Subject: screening a processor on the underside of a camera's main board. The part keeps radio noise in and passes heat on.

Positions are from the processor's middle on the board's face, with height measured away from the board.

- Processor: 7 × 7 mm, 0.9 mm high, 0.8 W. On top of it goes a 0.5 mm soft pad, to be squeezed to 0.4 mm.
- On your outer face sits another soft pad, 7 × 7 × 1 mm, squeezed to 0.75 mm by a metal bed 2.35 mm from the board.
- Small components stand around the processor and need cover too.
- Nearest connectors: 9.2 mm to the right and 8.6 mm to the front.

It is soldered to a ground track on the board. The two pads press on it lightly; there is no other load. Needed: 150,000 a year.

The two pads fix the outer face at 2.35 − 0.75 = 1.6 mm from the board and the inner face at 0.9 + 0.4 = 1.3 mm. That leaves 0.3 mm for the metal. Nickel silver solders without plating and folds well at that thickness.

The can is 15 × 13 mm. Inside its walls this leaves 3.7 and 2.7 mm round the processor for its small components, and still clears the connectors by 1.7 mm or more.

It is blanked as a cross and its four walls are folded up, with an inside radius of 0.3 mm, equal to the thickness. Each wall stops 1 mm short of the corners, so neighbouring folds never meet and no drawing is needed. The top is left whole, without vents, because both pads need a flat, closed face to carry the heat across.

The part in CadQuery (millimetres):

```python
"""Shield can."""

import cadquery as cq

CAN, CAN_T, CAN_GAP = (15, 13, 1.6), 0.3, 1


def channel(across, length):
    """A U-shaped channel along y, with rounded bends and its web on z = 0."""
    reach = 2 * CAN_T
    inside = (
        cq.Workplane("XY", origin=(0, 0, CAN_T))
        .box(across - 2 * CAN_T, length, CAN[2], centered=(True, True, False))
        .edges("|Y and <Z")
        .fillet(CAN_T)
    )
    return (
        cq.Workplane("XY")
        .box(across, length, CAN[2], centered=(True, True, False))
        .edges("|Y and <Z")
        .fillet(reach)
        .cut(inside)
    )


def make_shield_can():
    """Its top lies on z = 0, and four walls stand up from it toward the board."""
    side_walls = channel(CAN[0], CAN[1] - 2 * CAN_GAP)
    end_walls = channel(CAN[1], CAN[0] - 2 * CAN_GAP).rotate((0, 0, 0), (0, 0, 1), 90)
    return side_walls.union(end_walls)


result = make_shield_can()
```
